This part is the floor and back wall of the small booth from which a buyer takes a cup of ice cream. Take the hatch's middle on the machine's front face as the datum. The floor's top is at -43 mm and starts at a front sheet 22.1 mm deep; the wall's front face is at 222 mm. Sides and roof are a bent sheet, 172.4 mm wide outside and 135 mm up, with 45° slopes that start 40.2 mm from the middle. A round dish, 160 mm across, rises through the floor on an axis 126 mm deep and stops flush, and no finger may get past it. Two locating pins with 14 mm shoulders hang under the floor, 52 mm left and right, 208 mm deep. A leaning child loads each with about 75 N forwards, some 17 mm below the floor. Wet, sugary, wiped daily; 200 a year are needed.

Floor and back wall are one piece of 1.2 mm stainless 304, laser-cut and bent once. Spilt ice cream then meets a rounded corner at the back instead of a seam.

The dish's hole is 164 mm across. That leaves 2 mm all round, too little for a finger but enough for a dish on a moving lift. At the sides 11 mm of floor remains.

The sheet is 186.4 mm wide, 7 mm more than the hood on each side, which gives a ledge for the weld. Above that its outline follows the hood's 45° slopes up to 135 mm, so no corner sticks out.

The pins are welded on close to the rear bend, which stiffens the sheet there. In front of them the hole leaves only a short free strip, so bending of the thin floor under the child's load has to be tested.

The part in CadQuery (millimetres):

```python
"""Booth floor."""

import cadquery as cq

BODY_D = 900
CUP_Y = -324
LINER_T = 1.2
FACE_Y = -BODY_D / 2
SHUTTER_Y = 10.5
GUIDE_PLAY = 0.4
BOOTH_HALF, BOOTH_FLOOR, BOOTH_TOP, BOOTH_GABLE, BOOTH_BACK, BOOTH_LEDGE, BOOTH_GAP = 85, -43, 135, 46, 222, 7, 2  # BOOTH_GABLE is how far each slope runs in from the hood's side
BOOTH_FRONT_T = 2
BOOTH_OFF = 10
DISH_D = 160

BOOTH_Y = SHUTTER_Y - GUIDE_PLAY + BOOTH_OFF + BOOTH_FRONT_T


def gable(grow, low):
    """The booth's outside from right to left, as (x, z), with its sides moved out."""
    half, ridge = BOOTH_HALF + LINER_T + grow, BOOTH_HALF + LINER_T - BOOTH_GABLE
    eave = BOOTH_TOP - half + ridge
    return [(half, low), (half, eave), (ridge, BOOTH_TOP), (-ridge, BOOTH_TOP), (-half, eave), (-half, low)]


def make_booth_floor():
    low, back = BOOTH_FLOOR - LINER_T, BOOTH_BACK + LINER_T
    bend_y, bend_z = back - 2 * LINER_T, low + 2 * LINER_T
    sheet = (
        cq.Workplane("YZ")
        .moveTo(BOOTH_Y, low)
        .lineTo(bend_y, low)
        .tangentArcPoint((back, bend_z), relative=False)
        .lineTo(back, BOOTH_TOP)
        .lineTo(back - LINER_T, BOOTH_TOP)
        .lineTo(back - LINER_T, bend_z)
        .tangentArcPoint((bend_y, low + LINER_T), relative=False)
        .lineTo(BOOTH_Y, low + LINER_T)
        .close()
        .extrude(2 * BOOTH_HALF, both=True)
    )
    outside = (
        cq.Workplane("XZ", origin=(0, back, 0))
        .polyline(gable(BOOTH_LEDGE, low))
        .close()
        .extrude(back)
    )
    dish = (
        cq.Workplane("XY", origin=(0, CUP_Y - FACE_Y, BOOTH_FLOOR))
        .circle(DISH_D / 2 + BOOTH_GAP)
        .extrude(-LINER_T)
    )
    return sheet.intersect(outside).cut(dish)


result = make_booth_floor()
```
